- The base of a signal beacon on a mobile robot: it joins lamp and lens tube to the rail that they stand on.
- Datum: the beacon's upright axis, at the rail's top face.
- Rail: hollow, 2 mm sheet, 27 mm wide. On the axis is an 8 mm hole for the lamp's lead. Two 4.5 mm holes lie 16 mm ahead of and behind it, for M4 screws from inside.
- Lens tube: 55 mm outside, 50 mm bore, bonded on.
- Lamp: 26 mm across, on an M10 stud 20 mm long that carries the lead.
- Totes pass as little as 35 mm from the axis.
- Indoors; now and then a sleeve or a box catches the beacon, which stands 125 mm high.
- One for each robot, 200 a year.

At 200 a year a mould is not worth having, so the foot is turned from ABS rod, drilled and parted off.

It is a plug with a flange. The flange is 55 mm across and 2 mm thick, flush with the tube, whose end rests on it. Above it, a 49.8 mm spigot enters the 50 mm bore for 20 mm. That length gives the adhesive a long joint against a sideways pull on the beacon, and a 0.5 mm chamfer leads the tube on.

The foot is 22 mm high in all. The lamp stands on top, its stud screws into an M10 bore through the middle, and 2 mm stays free below for the lead.

From underneath, two holes 10 mm deep are tapped M4 for the rail's screws. With the screws 16 mm from the axis, 9 mm of wall is left between them and the bore, and about 7 mm outside them.

The model, in CadQuery:

```python
"""Beacon foot."""

import cadquery as cq

THIN = 2
PLATE = 5
GLUE = 0.2
LEAD_IN = 0.5
BEACON_D = 55
BEACON_WALL = 2.5
BEACON_FOOT = 22
BEACON_SCREWS = 16
LAMP_STUD = 10

BEACON_BORE = BEACON_D - 2 * BEACON_WALL

foot = (
    cq.Workplane("XY")
    .circle(BEACON_D / 2)
    .extrude(THIN)
    .faces(">Z")
    .workplane()
    .circle((BEACON_BORE - GLUE) / 2)
    .extrude(BEACON_FOOT - THIN)
    .faces(">Z")
    .edges()
    .chamfer(LEAD_IN)
    .faces("<Z")
    .workplane()
    .hole(LAMP_STUD)
    .faces("<Z")
    .workplane()
    .pushPoints([(-BEACON_SCREWS, 0), (BEACON_SCREWS, 0)])
    .hole(4, 2 * PLATE)
)

result = foot
```
